To count a motor's turns, a ring magnet of 20 mm outside, 10 mm bore and 1.5 mm thickness has to spin in front of two sensors. This part carries the magnet on the motor's rear shaft, at up to 7,800 rpm and with constant reversals, so its inertia should be small. The shaft is 3 mm thick and stands 14 mm out of the motor's rear face; its last 6.5 mm has a flat 1 mm from the axis. The magnet's sensed face must lie 6.8 mm from the motor's rear face and look towards the motor. A fixed wall stands 22 mm from that same face. Dust and daylight are normal. Two a year are made.

Magnet, shaft and sensors must share one axis, so spigot, disc and hub are turned in one piece. Aluminium keeps the inertia low and doesn't disturb the magnet's field.

The magnet sits on a 9.9 mm spigot, which leaves 0.05 mm all round for glue, and is backed by a disc of its own diameter, 1 mm thick. The spigot is as long as the magnet is thick, so it doesn't stand out towards the sensors.

Behind the disc is a 10 mm hub with an M3 set screw on the shaft's flat. From the flat to the hub's surface is 4 mm, room for a whole set screw that doesn't stick out. The piece is 8 mm long: it ends 14.8 mm from the motor, 7 mm short of the wall, and grips 7.2 mm of shaft. Sliding it along the shaft sets the magnet's distance before the screw is tightened.

CAD program (CadQuery, mm):

```python
"""Encoder disc. z = 0 is the magnet's sensed face, 6.8 mm from the motor's rear face; +z points away from the motor."""

import cadquery as cq

LEAD_IN = 0.4
REAR_SHAFT_D = 3
DISC_D = 20
DISC_T = 1
DISC_HUB_D = 10
DISC_L = 8
MAGNET_BORE = 10
MAGNET_T = 1.5
GLUE_PLAY = 0.1
DISC_SCREW_Z = (MAGNET_T + DISC_T + DISC_L) / 2

disc = (
    cq.Workplane("XY")
    .circle((MAGNET_BORE - GLUE_PLAY) / 2)  # centres the magnet
    .extrude(MAGNET_T)
    .faces(">Z")
    .workplane()
    .circle(DISC_D / 2)
    .extrude(DISC_T)
    .faces(">Z")
    .workplane()
    .circle(DISC_HUB_D / 2)
    .extrude(DISC_L - MAGNET_T - DISC_T)
    .faces("<Z or >Z")
    .edges()
    .chamfer(LEAD_IN)
    .faces("<Z")
    .workplane()
    .cskHole(REAR_SHAFT_D, REAR_SHAFT_D + 2 * LEAD_IN, 90)
)
screw = cq.Workplane("YZ", origin=(0, 0, DISC_SCREW_Z)).circle(1.5).extrude(DISC_HUB_D)  # M3 set screw

result = disc.cut(screw)
```
